- In a pallet lift, a screw pulls a carriage towards a fixed yoke. Two rods, 70 mm either side of the screw, keep side loads off its nut.
- Datum: the yoke's face towards the carriage.
- Yoke: aluminium, with an 18 H7 bore up to 51 mm deep for each rod.
- Carriage: plain lined bushes, 20 mm bore, which slide on the rod. The carriage's middle moves from 128 to 328 mm, and its far face reaches 368 mm.
- The rod's free end must also stop the carriage, no more than 5 mm past that, by a 36 mm washer with a countersunk M8 screw.
- Load: up to 240 N sideways, from the screw's torque. An off-centre pallet adds a twist, not yet measured.
- Slow sliding, greaseless, some dust.
- Needed: 160 a year.

Lined bushes last only on a hard, smooth surface, so the rod is bought as hardened and ground 20 mm shafting and cut to 422 mm. The sliding surface is left as it comes.

One end is turned down to 18.06 mm over 50 mm and pressed into the yoke. The step to 20 mm meets the yoke's face, so every rod stands out by the same 372 mm without measuring.

That length is the stop: the carriage's far face reaches 368 mm in use, and the washer catches it 4 mm later. The washer's M8 thread is cut 20 mm deep in the rod's soft core.

The weakest section is the turned seat at the yoke's face. With the carriage far out it sees 240 N x 328 mm = 79 N m, or about 136 MPa. What an off-centre pallet adds is to be tested.

Both ends have 0.5 mm chamfers, one to start the press fit and one to spare the bushes when the carriage is slid on.

CAD program (CadQuery, mm):

```python
"""Guide rod, upright on its pressed end; the yoke's face is at z = 50, and the carriage slides above it."""

import math
import cadquery as cq

PITCH = {3: 0.5, 4: 0.7, 5: 0.8, 6: 1, 8: 1.25, 12: 1.75}  # ISO metric coarse
CORE = {3: 2.5, 4: 3.3, 5: 4.2, 6: 5, 8: 6.8, 12: 10.2}
LEAD_IN = 0.5
PRESS = 0.06
END_THREAD = 20
CARRIAGE_X, TRAVEL, RUN_ON = 168, 200, 4
ROD_D = 20
ROD_SEAT_D = 18
ROD_SEAT = 50
ROD_L = ROD_SEAT + CARRIAGE_X + TRAVEL + RUN_ON  # a washer on its end stops the carriage


def blind(diameter, depth, point=140):
    """A drilled hole with its point, down from the origin."""
    tip = diameter / 2 * math.tan(math.radians(90 - point / 2))
    return (
        cq.Workplane("XZ")
        .polyline([(0, 0), (diameter / 2, 0), (diameter / 2, -depth), (0, -depth - tip)])
        .close()
        .revolve(360, (0, 0, 0), (0, 1, 0))
    )


def tapped(size, depth):
    """A blind thread with the drill's run-out, down from the origin."""
    thread = cq.Workplane("XY").circle(size / 2).extrude(-depth)
    return thread.union(blind(CORE[size], depth + 3 * PITCH[size]))


rod = (
    cq.Workplane("XY")
    .circle((ROD_SEAT_D + PRESS) / 2)
    .extrude(ROD_SEAT)
    .faces(">Z")
    .workplane()
    .circle(ROD_D / 2)
    .extrude(ROD_L - ROD_SEAT)
    .faces("<Z or >Z")
    .edges()
    .chamfer(LEAD_IN)
    .cut(tapped(8, END_THREAD).translate((0, 0, ROD_L)))
)

result = rod
```
